- One of two opposed gripper fingers that lift copper pipe sleeves, standing upright, out of a tray. Datum: the gripper's axis at the lower end of its body; x forward, y toward this finger, z up.
- Jaw: 10 mm wide in x about 0, flat outer face at y 19 when open, from z 0 down to −20. Two M3 threads at x 0, z −8 and −16, 8 mm deep.
- Each jaw closes by 5 mm. The usual sleeve, 35 mm across, should be held at half of that; 31 to 38 mm must also centre.
- The sleeve's axis stands at x 5.
- Grip: 42 N, at most 50 N.
- The fingers come down over the sleeve from above and may start slightly off centre.
- Coolant mist; must not scratch off rust or paint onto copper. 500 a year.

A flat finger would let a round sleeve roll forward or back. I cut an upright groove at x 5 with flanks of 15°. Its depth is set so that a 35 mm sleeve touches both flanks at half stroke: 17.5 / cos 15° + 2.5 = 20.6 mm from the axis. The rest of the stroke covers 31 to 38 mm.

The finger is 12 mm thick and reaches down to z −44. Its tip is bevelled by 3.5 mm at 30° to the upright, which guides it over a sleeve that stands off centre. A heel at the rear reaches inward and stays 1.3 mm clear of the 35 mm sleeve; the front runs out to a 3 mm edge at x 40.

Two M3×12 are sunk 6 mm into the back and enter the jaw by 6 mm.

50 N hardly loads 6061-T6 of this section. It is milled from both ends, drilled from the back and anodised, so nothing rusts or flakes onto the copper.

The part in CadQuery (millimetres):

```python
"""Left finger."""

import math
import cadquery as cq

CLEARANCE = {3: 3.4, 4: 4.5, 5: 5.5, 6: 6.6, 8: 9, 10: 11}
JAW_OUT = 19
JAW_L = 20
JAW_STROKE = 5
JAW_SCREWS = (8, 16)
FINGER_T, FINGER_X, FINGER_Z, FINGER_TIP, FINGER_HEEL = 12, (-14, 12, 40), (-4, -44), 3, 12
HEEL_X, HEEL_Y, FINGER_FILLET = (-11, -6), 12.5, 6.5
WORK_D, VEE_X, VEE_ANGLE, FINGER_LEAD = 35, 5, 15, (3.5, 30)  # a copper sleeve to EN 1057; the groove for it; lead-in and its angle


def finger(height, heel=False, vee=False):
    """A length of finger from the jaw's end. The upright groove centres sleeves of 31 to 38 and takes the work at mid-stroke; the heel stands clear behind it."""
    rear, knee, tip = FINGER_X
    back, slope = JAW_OUT + FINGER_T, math.radians(VEE_ANGLE)
    root = WORK_D / 2 / math.cos(slope) + JAW_STROKE / 2
    half = (root - JAW_OUT) / math.tan(slope)
    points = [(rear, HEEL_Y), (HEEL_X[0], HEEL_Y), (HEEL_X[1], JAW_OUT)] if heel else [(rear, JAW_OUT)]
    if vee:
        points += [(VEE_X - half, JAW_OUT), (VEE_X, root), (VEE_X + half, JAW_OUT)]
    points += [(knee, JAW_OUT), (tip, back - FINGER_TIP), (tip, back), (rear, back)]
    body = cq.Workplane("XY", origin=(0, 0, -JAW_L)).polyline(points).close().extrude(height)
    if heel or vee:
        hollows = (HEEL_X[1], VEE_X)
        body = body.edges("|Z").filter(lambda e: round(e.Center().x, 3) in hollows).fillet(FINGER_FILLET)
    return body


lead, lead_angle = FINGER_LEAD
lead_in = (
    cq.Workplane("YZ")
    .polyline([
        (JAW_OUT, FINGER_Z[1]),
        (JAW_OUT + lead, FINGER_Z[1]),
        (JAW_OUT, FINGER_Z[1] + lead / math.tan(math.radians(lead_angle))),
    ])
    .close()
    .extrude(FINGER_X[2] + 1, both=True)
)

piece = (
    finger(FINGER_Z[0] + JAW_L)
    .union(finger(FINGER_Z[1] + JAW_L, vee=True))
    .cut(lead_in)
    .union(finger(-FINGER_HEEL, heel=True, vee=True))
)

# screws, with their heads sunk in the back
piece = (
    piece.copyWorkplane(cq.Workplane("ZX", origin=(0, JAW_OUT + FINGER_T, 0)))
    .pushPoints([(-z, 0) for z in JAW_SCREWS])
    .cboreHole(CLEARANCE[3], 6, FINGER_T / 2)
)

result = piece
```
